Design the lid of a small safe that fills the mouth of a console bin. Take x and y from the centre of the surrounding plate, and z = 0 as the lid's top face.

The opening is 177 mm wide. Its front edge is at y = -83, with a folded lip whose face is at -83.5 over the middle 131 mm. Keep the gaps under 3 mm. The lid lands on two rubber stops, each 6 mm wide and 10 mm front to back, centred at x = ±50, y = -77.5, whose free tops are at z = -11.7; they should be squeezed 0.3. A lock with a 19 mm barrel, 16 over its two flats, passes through at y = -52 and must not turn. The hinge pin is at y = 128.5. A hinge leaf 166 wide lies flat against the underside and takes three M6 studs at y = 106, x = -68, 0 and 68.

The lock may be pulled up with 300 N while a latch at y = -69.5 holds it. Hands and keys rub the surface. We build 3,000 a year.

Latch and hinge are 198 mm apart and the pull acts 17.5 mm from the latch, so the bending is only 300 × 17.5 × 180.5 / 198 = 4,800 N mm. Flat 2 mm sheet, less the lock's hole, would see about 46 MPa. The thickness is ample, and S355 resists dents and prying better than mild steel.

The lid is 174 mm wide and runs from y = -81.5 to 118.5, which leaves 1.5 mm at the sides and 2 at the lip. Front and side edges turn down 12 mm. The front flange meets the stops, and the flanges stiffen the edge. The rear stays flat for the hinge leaf. The flanges run on below the bends to within 0.5 mm of each other, with an open relief at the top of each front corner.

The lock's hole is 19.2 mm by 16.2 over the flats. Laser, press brake, welded studs, then powder.

CAD program (CadQuery, mm):

```python
"""Lid."""

import cadquery as cq

T, BEND_R = 2, 2  # body sheet, inside radius of its folds
FOLD = T + BEND_R
OPEN_W = 177
OPEN_FRONT = -83
GAP = 1.5
LID_W, LID_FRONT, LID_REAR = OPEN_W - 2 * GAP, OPEN_FRONT + GAP, 118.5
LID_DEEP, CORNER_GAP = 12, 0.5
LOCK_Y = -52
BARREL_D = 19
BARREL_AF = 16
HOLE_PLAY = 0.2


def block(width, length, height, front):
    """Box centred across the lid, standing on the lower edge of its flanges."""
    return cq.Workplane("XY", origin=(0, front, -LID_DEEP)).box(
        width, length, height, centered=(True, False, False)
    )


def lock_hole():
    hole = cq.Workplane("XY", origin=(0, LOCK_Y, -T))
    barrel = hole.circle((BARREL_D + HOLE_PLAY) / 2).extrude(T)
    flats = hole.rect(BARREL_AF + HOLE_PLAY, 2 * BARREL_D).extrude(T)
    return barrel.intersect(flats)


x, y = (LID_W - T) / 2, LID_FRONT + T / 2

# top with its side flanges
length = LID_REAR - LID_FRONT - FOLD
top = (
    block(LID_W, length, LID_DEEP, LID_FRONT + FOLD)
    .edges("|Y and >Z")
    .fillet(FOLD)
    .cut(
        block(LID_W - 2 * T, length, LID_DEEP - T, LID_FRONT + FOLD)
        .edges("|Y and >Z")
        .fillet(BEND_R)
    )
)

# front fold
front = (
    block(LID_W - 2 * FOLD, FOLD + T, LID_DEEP, LID_FRONT)
    .edges("|X and >Z and <Y")
    .fillet(FOLD)
    .cut(
        block(LID_W - 2 * FOLD, FOLD, LID_DEEP - T, LID_FRONT + T)
        .edges("|X and >Z and <Y")
        .fillet(BEND_R)
    )
)

# the flanges run on to shut the corners; a relief stays at the top
corners = cq.Workplane("XY", origin=(0, 0, -LID_DEEP))
side_flanges = (
    corners.pushPoints([(-x, LID_FRONT + FOLD / 2), (x, LID_FRONT + FOLD / 2)])
    .rect(T, FOLD)
    .extrude(LID_DEEP - FOLD)
)
front_flange = (
    corners.center(0, y)
    .rect(LID_W - 2 * (T + CORNER_GAP), T)
    .extrude(LID_DEEP - FOLD)
)

result = (
    top.union(front)
    .union(side_flanges)
    .union(front_flange)
    .cut(lock_hole())
)
```
